- Carries the movement of a breaker's bimetal to its trip lever. It may only pull: when something else trips the lever, the bimetal must not be dragged along.
- Datum: the cold bimetal's upper face, at the link's level. Z is the distance from the breaker's mid-plane.
- Bimetal: Z 5.4 to 12.4; it bends upward, about 2.2 mm at 58 A.
- Trip lever: with the breaker on, its toe's lower face is 12.6 mm below the datum, Z 11.6 to 14. It needs 30 Nmm at 12.2 mm from its pivot, so 2.5 N upward. It should have about 0.3 mm of slack.
- Contact arm: swings close to the toe at Z 8.1 to 9.7.
- Guides: 1.2 mm grooves in the housing, near both side walls.
- Room: middle wall at Z 0.7, shell at Z 16.4. A housing wall stands 5.4 mm above the datum.
- 300,000 a year.

A wire hooked behind both parts pulls one way and goes slack the other, which is what the brief asks. I bend it from 1 mm hard-drawn stainless wire, all in one plane so that it slides in the straight grooves with 0.2 mm of play.

- **Span:** 12.9 mm between the inner sides of the two legs. The toe is 12.6 mm from the bimetal, so 0.3 mm of slack remains.
- **Long leg:** it crosses the full width of the bimetal and reaches the groove by the middle wall, so it is guided at both ends.
- **Short leg:** it covers the toe's whole thickness and ends at Z 11.6, 1.9 mm short of the contact arm.
- **Retention:** the link is 15.5 mm wide in a room of 15.7 mm, so wall and shell keep it hooked.
- **Strength:** 2.5 N at up to 4.2 mm from the side run is 10.5 Nmm. On 0.098 mm³ of wire that is about 110 MPa.
- **Travel:** above the long leg 4.4 mm stays free, more than the 2.2 mm expected.

CAD program (CadQuery, mm):

```python
"""Pull link. X points up, with the cold bimetal's upper face at X 22.4; the brief's distances Z are negative here."""

import cadquery as cq

PLAY = 0.1
MID = 0.7
LINK_R = 1.8
LEVER_X = (11.6, 14)
BIMETAL_H = 21.6
BIMETAL_T = 0.8
PULL_WIRE, PULL_HOOK, PULL_X = 1, (9, 34.3), 15.8  # hooked behind bimetal and trip lever, it only pulls
PULL_FOOT = (BIMETAL_H + BIMETAL_T + PULL_WIRE / 2, PULL_HOOK[1])

path = (
    cq.Workplane("XZ", origin=(0, PULL_HOOK[1], 0))
    .moveTo(PULL_FOOT[0], -MID - PLAY)
    .lineTo(PULL_FOOT[0], -PULL_X + LINK_R)
    .tangentArcPoint((-LINK_R, -LINK_R), relative=True)
    .lineTo(PULL_HOOK[0] + LINK_R, -PULL_X)
    .tangentArcPoint((-LINK_R, LINK_R), relative=True)
    .lineTo(PULL_HOOK[0], -LEVER_X[0])
)
diameter = PULL_WIRE

result = (
    cq.Workplane("XY", origin=(*PULL_FOOT, -MID - PLAY))
    .circle(diameter / 2)
    .sweep(path)
)
```
